A leg pushes on a platform through a ball joint. Design the bearing piece that takes this push. Datum: the ball's centre, z in the direction of push.

The ball is hardened steel, 18.97 mm in diameter. It tilts up to 38° and spins, slowly and often. The housing has a 21 mm bore above a shoulder at z = 2. On that shoulder lies a shim, 19.2 × 20.8 mm and nominally 0.2 thick, chosen so that the ball turns freely. A threaded ring presses on the piece from above at z = 12, with 4.5 kN. None of that force may reach the ball. Grease arrives through the ring's open middle.

Push is 460 N in normal use, about 820 N in the worst pose, and 3,250 N at peak. Allow for 72 pieces a year.

Slow tilting under load against hardened steel suits phosphor bronze, greased. The piece is turned.

Its cavity is a 19 mm sphere about the ball's centre. Seen along the push, the bearing area runs from 6 to 18.5 mm in diameter, 240 mm². That gives 3.4 MPa at 820 N and 13.5 MPa at peak.

The ring's clamping force must go past the ball. The seat therefore reaches down to z = 2.2, where a narrow rim round the cavity stands on the shim. The force runs through the outer wall into the housing's shoulder, and the shim alone sets the ball's clearance.

The outside is 20.96 mm, a close fit in the 21 mm bore, with a 0.3 mm chamfer to start it. A 6 mm hole through the crown lets grease through to the ball, and about 3 mm of bronze remain round it.

The part in build123d (millimetres):

```python
"""Ball seat. It lands on the shim, not on the ball."""

from build123d import *

PLAY = 0.04  # off the outside diameter, for the fit in the housing's bore
BALL_D = 19
SEAT_BORE = 21
SEAT_SHOULDER = 2
SEAT_TO = 12
SEAT_HOLE = 6
SHIM_T = 0.2
SEAT_FROM = SEAT_SHOULDER + SHIM_T


def half_section(points):
    """The section of a turned piece, from diameters and heights."""
    with BuildSketch(Plane.XZ) as section:
        Polygon(*[(d / 2, z) for d, z in points], align=None)
    return section.sketch


outer = SEAT_BORE - PLAY
with BuildPart() as seat:
    revolve(half_section([(SEAT_HOLE, SEAT_FROM), (outer - 0.6, SEAT_FROM), (outer, SEAT_FROM + 0.3), (outer, SEAT_TO), (SEAT_HOLE, SEAT_TO)]), Axis.Z)
    Sphere(BALL_D / 2, mode=Mode.SUBTRACT)

result = seat.part
```
